On each leg of a walking exoskeleton a curved band steadies the front of the thigh, and this bracket carries it from the thigh bar. Heights are below the hip axis, on the bar's centreline. The bar is 32 mm wide and has two M4 threads at 76 mm, 9 mm each side of centre. The bracket lies on its inner face. Above is a fork that ends at 66 mm; below, a channel 56 mm wide slides up to 86 mm. On the fork's front, level with the bar's mid-thickness, sits a hinge knob 24 mm across, 58 mm down and reaching 42 mm ahead of centre. The 4 mm band rests on a face 44 mm ahead of centre. A knob with a 16 mm long M6 stud clamps it there, 102 mm down and 6 mm inward of the bar's face. The thigh may push the band forward with 50 N, 92 mm inward of the clamping knob and 42 mm below it; a lower cuff takes the rest. A year's build is 100, half for each side.

Only 20 mm lies between fork and channel, so the bracket crosses the bar as a 16 mm high strip with 2 mm free above and below. Ahead of the bar a leg drops to the knob. It starts 30 mm from centre, 2 mm clear of the channel that slides past it, and is 14 mm wide, so the stud has 12 mm of thread after passing the band. The top slopes from 68 mm down to 76 mm at the front, because a square corner would foul the hinge knob, which reaches down to 68.4 mm at the bar's inner face.

The push twists the leg with 50 × 0.092 = 4.6 N m. In a 14 × 12 mm section that is about 10 N/mm². Acting 60 mm below the strip, the push also bends the leg with 50 × 0.06 = 3 N m, about 8 N/mm². Together they come to some 20 N/mm², light for 6061. The 12 mm thickness comes from the M6 hole, which needs 3 mm of metal on each side. That hole sits at mid-thickness and the M4 holes are plain, so the bracket turned over fits the other leg.

It is milled from plate, the knob's hole in a second setting, then tumbled and anodised.

CAD program (build123d, mm):

```python
"""Band carrier."""

import math
from build123d import *

CARRIER_SCREWS = [(-9, -76), (9, -76)]
CARRIER_T = 12
CARRIER_FRONT = 44
CARRIER_KNOB = -102
CLEAR = {2.2: 2.4, 2.5: 2.9, 2.9: 3.3, 3: 3.4, 4: 4.5, 5: 5.5, 6: 6.6}
UP = (0, 0, 1)
ON_BASE = (Align.CENTER, Align.CENTER, Align.MIN)


def facing(spot, way=UP):
    return Plane(spot, z_dir=way).location


def at(spots, z):
    return [(x, y, z) for x, y in spots]


def drill(spots, way, d, depth, mode=Mode.SUBTRACT):
    with Locations(*[facing(spot, way) for spot in spots]):
        Cylinder(d / 2, depth, align=ON_BASE, mode=mode)


def slab(sketch, z0, z1, mode=Mode.ADD):
    extrude(Pos(0, 0, z0) * sketch, z1 - z0, dir=UP, mode=mode)


def outline(corners, inset=0):
    """A face through corners (x, y, radius), anticlockwise, drawn in by inset."""
    marks, left = [], lambda v: Vector(-v.Y, v.X)
    for before, here, after in zip(corners[-1:] + corners, corners, corners[1:] + corners[:1]):
        point, radius = Vector(here[:2]), here[2] if len(here) > 2 else 0
        a, b = (point - Vector(before[:2])).normalized(), (Vector(after[:2]) - point).normalized()
        turn = math.atan2(a.cross(b).Z, a.dot(b))
        inward, reach = (left(a) + left(b)).normalized(), math.copysign(radius, turn)
        centre = point + inward * (reach / math.cos(turn / 2))
        if radius and (reach - inset) * turn > 0:
            marks.append([centre - way * (reach - inset) for way in (left(a), inward, left(b))])
        else:
            marks.append([point + inward * (inset / math.cos(turn / 2))])
    with BuildSketch() as sketch:
        with BuildLine():
            for mark, following in zip(marks, marks[1:] + marks[:1]):
                if len(mark) == 3:
                    ThreePointArc(*mark)
                if (mark[-1] - following[0]).length > 1e-4:
                    Line(mark[-1], following[0])
        make_face()
    return sketch.sketch


top = CARRIER_SCREWS[0][1] + 8
with BuildPart() as carrier:
    slab(outline([(-16, top - 16, 3), (30, top - 16, 4), (30, CARRIER_KNOB - 14, 3), (CARRIER_FRONT, CARRIER_KNOB - 14, 1), (CARRIER_FRONT, top - 8, 3),
                  (24, top, 10), (-16, top, 3)]), 0, CARRIER_T)
    drill(at(CARRIER_SCREWS, 0), UP, CLEAR[4], CARRIER_T)
    drill([(CARRIER_FRONT, CARRIER_KNOB, CARRIER_T / 2)], (-1, 0, 0), 6, CARRIER_FRONT - 30)

result = carrier.part
```
